- Hinge pin of a hair straightener, 100,000 a year.
- Measured along the hinge axis from its middle:
  - two outer ears of one arm, with 3.77 mm holes; the pin must sit tight in them. They span ±12.0 to 13.4 mm, their outer seats;
  - two nylon bushes of the other arm, 4 mm bore, at ±9.3 to 11.8 mm. They turn 14.5° on the pin, 30,000 times.
- A bought M2.5 x 6 screw, with a 5 mm head, closes one end. It must be fully tight without squeezing the ears together.
- Each ear has a recess 12.6 mm across and 2.6 mm deep for the pin's ends, under a cap whose tabs leave 9.7 mm free.
- Worst load: 150 N across the pin at each end, when the arms are forced apart.
- Pushed in by hand tool from one side, and held against turning while the screw is tightened.

Brass runs well in nylon without grease, and it heads easily. I choose C260 wire, headed in one blow with its socket, then drilled and tapped. Turning it from bar as thick as the head would cut over half the brass away as chips.

The shank is 3.8 mm: 0.03 mm tight in the ears and 0.2 mm loose in the bushes as supplied. It is 26.9 mm long against 26.8 mm between the seats, so the screw tightens on the pin's end and the ears stay free. The thread is 7.5 mm deep, for a 6 mm screw.

The threaded end, a 3.8 by 2.5 mm tube, is weakest. From mid-ear to mid-bush is 2.2 mm, so it bends at 150 x 2.2 / 4.4 = 75 MPa, safe for brass.

The head, 6.5 mm across and 2 mm high, fits under the cap and takes a 2.5 mm hexagon key. A 0.3 mm chamfer at the other end leads the pin through.

CAD program (OpenSCAD, mm):

```openscad
// Pivot sleeve. z = 0 is the underside of its head, on one ear's outer seat; z runs toward the threaded end, and the hinge's middle is at z = 13.4.

$fn = 96;
eps = 0.01;

EAR_FLOOR = 13.4;
BUSH_BORE = 4;
BUSH_PLAY = 0.2;
PIVOT_D = BUSH_BORE - BUSH_PLAY;  // the sleeve runs in two bushes, and is tight in the outer ears
SLEEVE_L = 2 * EAR_FLOOR + 0.1;
SLEEVE_HEAD = [6.5, 2];
SLEEVE_HEX = [2.5, 1.5];  // the head takes a 2.5 mm hex key
THREAD = [2.5, 7.5, 2.05, 10.5];  // M2.5: size, depth, drill, its depth

SLEEVE_CHAMFER = 0.3;
HEAD_FILLET = 0.4;

module sleeve() {
    r = PIVOT_D / 2;
    c = SLEEVE_CHAMFER;
    rotate_extrude()
        polygon([[0, -eps], [r, -eps], [r, SLEEVE_L - c], [r - c, SLEEVE_L], [0, SLEEVE_L]]);
}

module head() {
    r = SLEEVE_HEAD[0] / 2;
    h = SLEEVE_HEAD[1];
    f = HEAD_FILLET;
    rotate_extrude()
        polygon(concat(
            [[r, 0], [0, 0], [0, -h]],
            [for (i = [0 : 24]) let (a = -90 + i * 90 / 24)
                [r - f + f * cos(a), -h + f + f * sin(a)]]
        ));
}

module socket() {
    translate([0, 0, -SLEEVE_HEAD[1] - eps])
        cylinder(d = SLEEVE_HEX[0] / cos(30), h = SLEEVE_HEX[1] + eps, $fn = 6);
}

module thread() {
    size = THREAD[0];
    depth = THREAD[1];
    drill = THREAD[2];
    deep = THREAD[3];
    bore = [
        [0, -eps], [0, deep + 0.3 * drill], [drill / 2, deep],
        [drill / 2, depth], [size / 2, depth], [size / 2, -eps]
    ];
    rotate_extrude()
        polygon([for (p = bore) [p[0], SLEEVE_L - p[1]]]);
}

difference() {
    union() {
        sleeve();
        head();
    }
    socket();
    thread();
}
```
